Two joints of a robot arm use this housing, so 800 a year. It holds a frameless motor behind a reducer and sits in the joint's casting. z = 0 is the reducer's flange face; minus is toward the tail.

- Reducer: body Ø64 to z = −28.5; flange Ø84, twelve M3 on Ø74. Two more M3 on that circle, at 15° and 165°, keep the unit together.
- Casting: bore Ø68, seat at z = −8, 4 mm dowel at 285° on Ø74. The seat lies outside the O-ring, so liquid gasket under the flange seals it.
- Stator: Ø60, z = −48 to −35, windings 4.5 mm longer each way. The air gap is 0.6 mm.
- Rotor bearing: Ø32 × 7, z = −61 to −54.
- Brake: Ø56, front at z = −63, four M3 on Ø49 from 45° on. The motor leads pass at 24.5 mm radius, at 90°.
- Tail cap: bore Ø56.04, over the brake and on to the housing up to z = −60.5. It centres the brake, and its four screws pass through that into the housing.
- The next link turns round the flange with a 3 mm O-ring in a Ø90 groove, slid on from the reducer's side. IP65.

With a 0.6 mm air gap, stator and rotor bearing must share one centre. All the seats get smaller from the mouth inward, so they are bored in one chucking. Aluminium 6061 turns well and leads the motor's heat into the casting.

- Ø64 takes the reducer, Ø60.15 the stator with room for bonding, Ø32 the bearing.
- The wall round the stator is 2.9 mm. The closed end is 9 mm thick and holds the brake's threads and a 5 mm hole for the motor leads.
- A Ø56 spigot, 3 mm long, centres the tail cap.
- The flange is 8 mm thick, clamped between reducer and casting, so the joint's screws pass through it.
- Its rim is Ø85, which squeezes the O-ring by 17%. It is hard anodised against wear. A ramp from Ø83.6 leads the ring on after it has slid over the reducer's flange.

CAD program (CadQuery, mm):

```python
"""Motor housing 17."""

import math
import cadquery as cq

CLEAR = {2: 2.4, 3: 3.4, 4: 4.5, 5: 5.5, 6: 6.6, 8: 9}
DOWEL_D = 4
LEAD_IN = 0.5
SLIP = 0.04
WIDE_SLIP = 0.1
STATOR_BOND = 0.15
HOUSING_FLANGE = 8
BEARING_WIDTH = 7
HOUSING_END = 9
SEAL_RAMP = (0.7, 1.5)
LEAD_HOLE = 5
HOLDING_SCREWS, SEAT_DOWEL = (15, 165), 285  # angles of the two M3 that keep reducer and housing together, and of the housing's dowel
CAP_SPIGOT = 3


class Sizes:
    """Sizes by name."""

    def __init__(self, **sizes):
        for name, value in sizes.items():
            setattr(self, name, value)


MOTORS = {
    115: Sizes(od=115, stack=25, ends=6.5),
    100: Sizes(od=100, stack=20, ends=6),
    85: Sizes(od=85, stack=13, ends=5.5),
    60: Sizes(od=60, stack=13, ends=4.5),
}
TAILS = {  # all that follows the rotor shaft's tail: bearing; brake and its screws
    35: Sizes(race=47, brake=92, pcd=82, m=4),
    25: Sizes(race=37, brake=72, pcd=64, m=3),
    20: Sizes(race=32, brake=56, pcd=49, m=3),
}


def drive(motor, tail, **reducer):
    """A reducer's sizes, with the levels of all that is stacked behind it."""
    d = Sizes(motor=MOTORS[motor], tail=TAILS[tail], **reducer)
    d.stack_top = -d.depth - 2 - d.motor.ends
    d.stack_foot = d.stack_top - d.motor.stack
    d.floor = d.stack_foot - d.motor.ends - 1.5
    d.end = d.floor - HOUSING_END
    return d


DRIVES = {
    40: drive(115, 35, od=160, track=161, pcd=146, n=12, m=6, body=132, barrel=137, depth=40),
    32: drive(100, 35, od=147, track=148, pcd=132, n=12, m=5, body=115, barrel=120, depth=32.5),
    25: drive(85, 25, od=115, track=116, pcd=102, n=12, m=4, body=90, barrel=95, depth=27.5),
    20: drive(60, 20, od=95, track=95, pcd=84, n=12, m=3, body=74, barrel=78, depth=25.5),
    17: drive(60, 20, od=84, track=85, pcd=74, n=12, m=3, body=64, barrel=68, depth=28.5),
}


def ring_of(pcd, count, start=0):
    """Points of a bolt circle."""
    return [(pcd / 2 * math.cos(a := math.radians(start + 360 * k / count)), pcd / 2 * math.sin(a)) for k in range(count)]


def turned(*steps):
    """A round body about z, through points (diameter, z) of its section."""
    return cq.Workplane("XZ").polyline([(d / 2, z) for d, z in steps]).close().revolve(360, (0, 0, 0), (0, 1, 0))


def at_angles(pcd, *angles):
    return [point for angle in angles for point in ring_of(pcd, 1, angle)]


def brake_screws(tail):
    return ring_of(tail.pcd, 4, 45)


def lead_way(tail):
    """The motor's leads have a passage of their own, away from the encoder."""
    return (0, tail.pcd / 2)


def housing_outline(size):
    """The motor housing's outside, from the spigot of its closed end to the flange's face."""
    d, c = DRIVES[size], LEAD_IN
    slim, barrel, step = d.motor.od + 6, d.barrel - (WIDE_SLIP if d.barrel > 100 else SLIP), -d.depth - 4
    rise, shoulder = (barrel - slim) / 2, d.end + CAP_SPIGOT
    rim, ramp = SEAL_RAMP if d.track > d.od else (c, c)
    return [(d.tail.brake - 2 * c, d.end), (d.tail.brake, d.end + c), (d.tail.brake, shoulder), (slim - 2, shoulder), (slim, shoulder + 1), (slim, step - rise), (barrel, step),
            (barrel, -HOUSING_FLANGE), (d.track - 2 * c, -HOUSING_FLANGE), (d.track, c - HOUSING_FLANGE), (d.track, -ramp), (d.track - 2 * rim, 0)]


def housing_bore(size):
    """Its inside, from the mouth: seats of reducer, stator and tail bearing."""
    d, c = DRIVES[size], LEAD_IN
    stator, race, ledge, lip = d.motor.od + STATOR_BOND, d.tail.race, -d.depth - 0.5, d.floor - BEARING_WIDTH - 0.5
    return [(d.body + 2 * c, 0), (d.body, -c), (d.body, ledge), (stator + 2 * c, ledge), (stator, ledge - c), (stator, d.stack_foot), (d.motor.od - 2, d.stack_foot),
            (d.motor.od - 2, d.floor), (race + 2 * c, d.floor), (race, d.floor - c), (race, lip), (race - 3, lip), (race - 3, d.end)]


def make_motor_housing(size):
    d = DRIVES[size]
    return (
        turned(*housing_outline(size), *housing_bore(size))
        .copyWorkplane(cq.Workplane("XY"))
        .pushPoints(ring_of(d.pcd, d.n))
        .hole(CLEAR[d.m], HOUSING_FLANGE)
        .pushPoints(at_angles(d.pcd, *HOLDING_SCREWS))
        .hole(3, HOUSING_FLANGE)
        .pushPoints(at_angles(d.pcd, SEAT_DOWEL))
        .hole(DOWEL_D, HOUSING_FLANGE)
        .copyWorkplane(cq.Workplane("XY", origin=(0, 0, d.floor)))
        .pushPoints(brake_screws(d.tail))
        .hole(d.tail.m, HOUSING_END)
        .pushPoints([lead_way(d.tail)])
        .hole(LEAD_HOLE, HOUSING_END)
    )


result = make_motor_housing(17)
```
